A nylon gear with a root diameter of 115 mm is driven at 2 Nm and sits on a steel ball nut. Six M6 screws on a 47 mm circle, in two groups of three at 45° steps, go down through it inside steel spacers of 10 mm diameter, which are as long as the gear is thick there. This part lies between the screw heads, 10 mm across, and the gear, and must keep the gear from lifting. A 20 mm screw spindle rises through the middle. There are 26 mm from the gear's top face to a guard above. 400 a year, indoors.

A screw head is no wider than its spacer, so on its own it would clamp the spacer and leave the gear free to lift. The part therefore has to bridge from the spacers to the nylon around them.

A flat ring does this: S235, 2 mm thick, laser-cut, tumbled and zinc plated. It lands on the six spacers, which take the screws' force, and covers the gear's face between and around them, so the nylon is held without being squeezed until it creeps.

The outside diameter is 66 mm, which leaves 6 mm of steel beyond each 6.6 mm hole and stays well inside the teeth. The 26 mm bore clears the spindle by 3 mm all round. With the heads on top, the stack rises 8 mm of the 26 mm available.

The model, in CadQuery:

```python
"""Clamp ring."""

import math
import cadquery as cq


def polar(r, angle):
    return r * math.cos(math.radians(angle)), r * math.sin(math.radians(angle))


CLEAR = {3: 3.4, 4: 4.5, 5: 5.5, 6: 6.6, 8: 9, 10: 11}
NUT_SCREWS = [polar(47 / 2, end + angle) for end in (0, 180) for angle in (-45, 0, 45)]  # DIN 69051-5 form B
CLAMP_T = 2
SCREW_D = 20

GEAR_BORE = SCREW_D + 6

ring = (
    cq.Workplane("XY")
    .circle(33)
    .circle(GEAR_BORE / 2)
    .pushPoints(NUT_SCREWS)
    .circle(CLEAR[6] / 2)
    .extrude(CLAMP_T)
)

result = ring
```
